At the tip of a robot arm the tool flange turns in a crossed-roller bearing, and one part has to hold that bearing's outer ring, 100 mm across, in the wrist body and carry the flange's lip seal, 95 x 107 x 6. The ring's front face, the datum, stands 0.1 mm proud of the body, which is 114 mm square with 30 mm corner radii at its parting line, 112.4 mm square at this end after its draft, and has four M5 threads at its corners on a 120 mm circle; the flange is 79 mm across up to 3.5 mm ahead of the datum, then 95 mm, and from 11.5 mm on 100 mm. A mark drilled in that 100 mm rim stands, at the flange's zero, 30 degrees from the middle of one side of the body. A runaway stop tilts the flange with up to about 300 N m, coolant splashes the front, and 3,000 are built yearly.

One plate does both jobs. It is 10 mm thick, so 1.5 mm stays free under the flange's 100 mm rim, and its outline is the body's 114 mm square, drawn in by 0.5 mm. That makes it 113 mm, so it stands 0.3 mm past the body's drafted front edge all round.

The bore has three steps. From the front, 107 mm by 6 mm deep takes the seal; then 97 mm gives the flange's 95 mm shoulder room to turn; and a lip of 92 mm, 2.8 mm thick, presses on the bearing's outer ring. As the ring stands 0.1 mm proud, the screws clamp the ring and not the body, and sealant fills the gap.

The four M5 heads are sunk 5.5 mm, which leaves 4.5 mm beneath them. At 300 N m two screws share the pull over 85 mm, about 1.8 kN each. The plate is milled from 6061-T6 in two set-ups, tumbled and painted, and a small drilled mark in its face shows the flange's zero.

The part in FreeCAD (millimetres):

```python
"""J6 retainer. Its z points forward along the flange's axis; the datum, the front face of the bearing's outer ring, is at z = 69."""

import math
import FreeCAD as App
import Part
from FreeCAD import Vector

LEAD_IN = 0.5
NIP = 0.1
JIG_POINT = 118  # on the drill press
CLEARANCE = {3: 3.4, 4: 4.5, 5: 5.5, 6: 6.6, 8: 9, 10: 11, 12: 13.5}
HEAD_ROOM = {3: 6.5, 4: 8, 5: 9.5, 6: 11, 8: 14.5, 10: 17.5, 12: 22}
MARK_D, MARK_DEPTH = 3, 2  # the drilled mark, in line with the one in the flange's rim at the flange's zero
J6_SEAL_OUTSIDE, J6_SEAL_WIDTH = 107, 6
J6_MARK_ANGLE = 30
BODY_SIDE = 114
BODY_CORNER = 30
BODY_FRONT = 69
RETAINER_T = 10
RETAINER_SUNK = 5.5

SCREW_SIZE = 5
SCREW_CIRCLE = 120
INSET = 0.5  # of the retainer's outline from the body's
TOP = BODY_FRONT + RETAINER_T


def polar(radius, angle, z):
    return Vector(radius * math.cos(math.radians(angle)), radius * math.sin(math.radians(angle)), z)


def evenly(count, first=0):
    return [first + 360 * k / count for k in range(count)]


def bore(diameter, depth, place=Vector(0, 0, TOP)):
    """A cylinder going down from the place."""
    return Part.makeCylinder(diameter / 2, depth, place - Vector(0, 0, depth))


def retainer_bore():
    """A stepped bore with a lead-in."""
    r = J6_SEAL_OUTSIDE / 2
    return [
        bore(J6_SEAL_OUTSIDE, J6_SEAL_WIDTH),
        bore(97, J6_SEAL_WIDTH + 1.2),
        bore(92, RETAINER_T + 0.5),
        Part.makeCone(r, r + LEAD_IN, LEAD_IN, Vector(0, 0, TOP - LEAD_IN)),
    ]


def screw_holes():
    """Counterbored clearance holes for the retainer's screws."""
    grip = RETAINER_T - RETAINER_SUNK + NIP
    holes = []
    for angle in evenly(4, 45):
        place = polar(SCREW_CIRCLE / 2, angle, TOP)
        holes.append(bore(CLEARANCE[SCREW_SIZE], RETAINER_SUNK + grip, place))
        holes.append(bore(HEAD_ROOM[SCREW_SIZE], RETAINER_SUNK, place))
    return holes


def witness_hole(place, depth=MARK_DEPTH):
    """A blind hole that ends in the drill's point."""
    r = MARK_D / 2
    point = r / math.tan(math.radians(JIG_POINT / 2))
    return [
        bore(MARK_D, depth, place),
        Part.makeCone(0, r, point, place - Vector(0, 0, depth + point)),
    ]


side = BODY_SIDE - 2 * INSET
retainer = Part.makeBox(side, side, RETAINER_T, Vector(-side / 2, -side / 2, BODY_FRONT))
corners = [e for e in retainer.Edges if e.BoundBox.ZLength > RETAINER_T / 2]
retainer = retainer.makeFillet(BODY_CORNER - INSET, corners)

for cut in retainer_bore() + screw_holes() + witness_hole(polar(58, J6_MARK_ANGLE, TOP)):
    retainer = retainer.cut(cut)

result = retainer.removeSplitter()
Part.show(result)
```
